An underwater inspection vehicle carries each bow thruster beside its chassis plate. This part holds the thruster. Datum: top of the plate, directly under the thruster's axis; u runs inboard, square to that axis.

- Thruster duct: 97 mm outside, axis 64 mm above the plate.
- The thruster's hood ends in a fork with a 14 mm slot, centred on this part. An M4 bolt crosses it at u = 44.5, height 95. The slot's roof is at height 102.2.
- The fork's heels can bear at height 87, out to u = 59.5.
- Plate: M5 screws from below at u = 103 and 141, each in a socket 11 mm wide and 4 deep.
- It passes through a 22 mm wide notch in the body shell.
- Load: 35 N along the thruster's axis, both ways.
- Sea water and sun; 60 a year.

The thrust acts across the arm, 35 N on a long lever, and the notch allows 22 mm. I make the arm a flat bracket 20 mm thick, printed in ASA on its side, so that bending runs along the layers.

A diagonal limb rises from the foot and is hollowed to a 48.8 mm radius, 0.3 mm off the duct. Its top is a tenon 13.7 mm thick with 1 mm lead-in chamfers. Shoulders at height 87 meet the fork's heels, because on one bolt alone the thruster could swing.

The tenon's root is the weakest place: the thrust passes 52 mm outboard of it and 23 mm below. On about 18 x 13.7 mm the twist of 1.8 N m gives 2.4 MPa of shear, and the bending of 0.8 N m gives 1.4 MPa: together 4.4 MPa (von Mises). Just above the foot the limb is about 24 mm deep and sees 2.5 MPa, reckoned alike.

Two pegs of 10.8 mm fill the plate's sockets and take the shear. Each holds a melted-in M5 insert, so the screws only clamp.

The part in build123d (millimetres):

```python
"""Bow arm."""

import math
from build123d import *

X, Y, Z = Vector(1, 0, 0), Vector(0, 1, 0), Vector(0, 0, 1)
SIDES = (1, -1)
CLEAR = {2.2: 2.5, 2.5: 2.9, 2.9: 3.3, 3: 3.4, 4: 4.5, 5: 5.5}  # clearance holes, ISO 273
INSERT_L = {3: 6, 4: 8, 5: 10, 8: 10}
PLAY = 0.3  # between printed pieces
PEG_D, PEG_H, PEG_PLAY = {4: 9, 5: 11}, 4, 0.2  # round each screw from the chassis, a peg locates the piece and takes the shear
DUCT_R = 48.5
THRUST_Z = 134
LUG_X = 31
LUG_Y = 44.5
MORTISE_W = 14
SHOULDER_X = 23
ARM_T, TENON_LEAD = 20, 1
BOW_ARM = [(55, 102, 5), (66, 74, 30), (106, 26, 20), (149, 14, 4), (149, 0), (96, 0), (88, 10, 20), (48, 50, 4), (37, 90), (37, 102)]
BOW_ARM_SCREWS = (103, 141)
PLATE_Z, PLATE_T = 62, 8
FLOOR = PLATE_Z + PLATE_T


def seat(at, way=Z, x=None):
    """A place whose z points along way."""
    return Plane(origin=at, z_dir=way, x_dir=x).location


def across(y):
    """The plane of (x, z) outlines at y; it faces -y."""
    return Plane.XZ.offset(-y)


def outline(corners):
    """A face from corners (x, y) or (x, y, radius)."""
    runs = []
    for before, corner, after in zip(corners[-1:] + corners[:-1], corners, corners[1:] + corners[:1]):
        p = Vector(*corner[:2])
        if len(corner) == 2:
            runs.append([p])
            continue
        a, b = ((Vector(*q[:2]) - p).normalized() for q in (before, after))
        half, r = math.acos(a.dot(b)) / 2, corner[2]
        runs.append([p + a * (r / math.tan(half)), p + (a + b).normalized() * (r / math.sin(half) - r), p + b * (r / math.tan(half))])
    edges = []
    for run, following in zip(runs, runs[1:] + runs[:1]):
        edges += [Edge.make_three_point_arc(*run)] if len(run) == 3 else []
        edges.append(Edge.make_line(run[-1], following[0]))
    return Face(Wire(edges))


def prism(plane, corners, length, mode=Mode.ADD):
    extrude(plane * outline(list(corners)), amount=length, dir=plane.z_dir, mode=mode)


def turned(profile, mode=Mode.ADD, plane=Plane.XZ):
    """Revolves corners (r, z) about z."""
    revolve(plane * outline(list(profile)), Axis(plane.origin, plane.y_dir), mode=mode)


def block(xs, ys, zs, mode=Mode.ADD):
    with Locations(tuple(sum(span) / 2 for span in (xs, ys, zs))):
        Box(*(abs(b - a) for a, b in (xs, ys, zs)), mode=mode)


def bosses(spots, way, d, length, mode=Mode.ADD):
    with Locations(*(seat(at, way) for at in spots)):
        Cylinder(d / 2, length, align=(Align.CENTER, Align.CENTER, Align.MIN), mode=mode)


def holes(spots, way, d, depth):
    bosses(spots, way, d, depth, Mode.SUBTRACT)


def insert_holes(spots, way, size):
    holes(spots, way, size + 1, INSERT_L[size] + 2)


def pegs(spots, size):
    """Chamfered pegs under a foot, each with the hole for its screw's insert."""
    r, ends = (PEG_D[size] - PEG_PLAY) / 2, [Vector(at) - Z * PEG_H for at in spots]
    for end in ends:
        turned([(0, 0), (r - 0.5, 0), (r, 0.5), (r, PEG_H), (0, PEG_H)], plane=Plane(origin=end, x_dir=X, z_dir=-Y))
    insert_holes(ends, Z, size)


corners = BOW_ARM
screws = BOW_ARM_SCREWS

axis = THRUST_Z - FLOOR
with BuildPart() as part:
    prism(across(ARM_T / 2), corners, ARM_T)
    holes([(0, -ARM_T, axis)], Y, 2 * (DUCT_R + PLAY), 2 * ARM_T)
    for s in SIDES:
        block((30, 80), (s * (MORTISE_W - PLAY) / 2, s * ARM_T), (axis + SHOULDER_X, axis + 50), Mode.SUBTRACT)
    cheeks = [f for f in part.faces().filter_by(Plane.XZ) if abs(f.center().Y) < MORTISE_W / 2]
    chamfer([edge for f in cheeks for edge in f.edges().sort_by(Axis.Z)[1:]], TENON_LEAD)
    holes([(LUG_Y, -ARM_T, axis + LUG_X)], Y, CLEAR[4], 2 * ARM_T)
    pegs([(u, 0, 0) for u in screws], 5)

result = part.part
```
